A sealed power unit, 120 x 68 x 34 mm and 0.45 kg, rides on a moving arm of a lift table, and this bracket holds it there. The arm is 20 mm thick and has two M5 threads in its outer face, 92 mm apart lengthwise; its lower edge is 20 mm below them. From the midpoint of those threads, the unit's centre is 25 mm further from the arm's hinge and 38 mm inwards from the arm's outer face, with its underside 57 mm below. The underside has two M4 threads, 60 mm apart along the arm. Another arm passes 25 mm outside this one. An earth stud with a 9 mm flange needs a flat place beside the unit, at the hinge end. Splashes are common, and 2,000 are made yearly.

The unit hangs below the arm but fastens to its outer face, so an L-shape does the job: one flange against the arm and a shelf passing beneath it. At 0.45 kg, 2 mm S235 sheet is stiff enough. The flange takes only 2 mm of the 25 mm gap to the passing arm.

It is laser-cut and bent once, with a 2 mm inside radius. The flange is 72 mm high and the shelf 70 mm wide, both 128 mm long. The flange has two 5.5 mm holes, 92 mm apart, and the shelf two 4.5 mm holes, 60 mm apart, set 25 mm off centre towards the far end.

That offset lets the unit overhang the far end by 21 mm and leaves 29 mm of bare shelf at the hinge end for the earth stud. The stud is welded on before the bracket is powder-coated, and is masked with its flange, so that the earth terminal meets bare metal.

The model, in FreeCAD:

```python
"""Power bracket.

The origin is at mid-length on the shelf's inner edge, at its underside; +x points away from the arm's hinge, +y outwards and +z up.
The midpoint of the arm's M5 threads, on its outer face, lies at (0, 68, 59).
BRACKET_X and POWER_X are measured from the arm's hinge and, unlike the model's x, are negative away from it; BRACKET_TOP and BRACKET_SCREW_Z are measured up from the arm's centre line.
"""

import math

import FreeCAD as App
import Part
from FreeCAD import Vector

THIN = 2
CLEAR = {4: 4.5, 5: 5.5, 6: 6.6, 8: 9, 12: 12.5}  # clearance holes
BRACKET_X, BRACKET_L, BRACKET_TOP, BRACKET_H, BRACKET_W, BRACKET_PITCH = -105, 128, 8, 72, 70, 92
BRACKET_SCREW_Z = -5
POWER_X = -130
POWER_Y = 38
POWER_PITCH = 60
POWER_SEAT = (BRACKET_X - POWER_X, BRACKET_W - THIN - POWER_Y)

x = -BRACKET_L / 2
bend = Vector(x, BRACKET_W - 2 * THIN, 2 * THIN)
diagonal = Vector(0, math.sqrt(0.5), -math.sqrt(0.5))
p1 = Vector(x, 0, 0)
p2 = Vector(x, BRACKET_W - 2 * THIN, 0)
p3 = Vector(x, BRACKET_W, 2 * THIN)
p4 = Vector(x, BRACKET_W, BRACKET_H)
p5 = Vector(x, BRACKET_W - THIN, BRACKET_H)
p6 = Vector(x, BRACKET_W - THIN, 2 * THIN)
p7 = Vector(x, BRACKET_W - 2 * THIN, THIN)
p8 = Vector(x, 0, THIN)
profile = Part.Wire([
    Part.LineSegment(p1, p2).toShape(),
    Part.Arc(p2, bend + diagonal * (2 * THIN), p3).toShape(),
    Part.LineSegment(p3, p4).toShape(),
    Part.LineSegment(p4, p5).toShape(),
    Part.LineSegment(p5, p6).toShape(),
    Part.Arc(p6, bend + diagonal * THIN, p7).toShape(),
    Part.LineSegment(p7, p8).toShape(),
    Part.LineSegment(p8, p1).toShape(),
])
bracket = Part.Face(profile).extrude(Vector(BRACKET_L, 0, 0))

holes = []
for side in (-1, 1):
    holes.append(Part.makeCylinder(
        CLEAR[4] / 2, THIN,
        Vector(POWER_SEAT[0] + side * POWER_PITCH / 2, POWER_SEAT[1], 0),
    ))
    holes.append(Part.makeCylinder(
        CLEAR[5] / 2, THIN,
        Vector(side * BRACKET_PITCH / 2, BRACKET_W - THIN, BRACKET_H - BRACKET_TOP + BRACKET_SCREW_Z),
        Vector(0, 1, 0),
    ))
bracket = bracket.cut(holes)

result = bracket
Part.show(result)
```
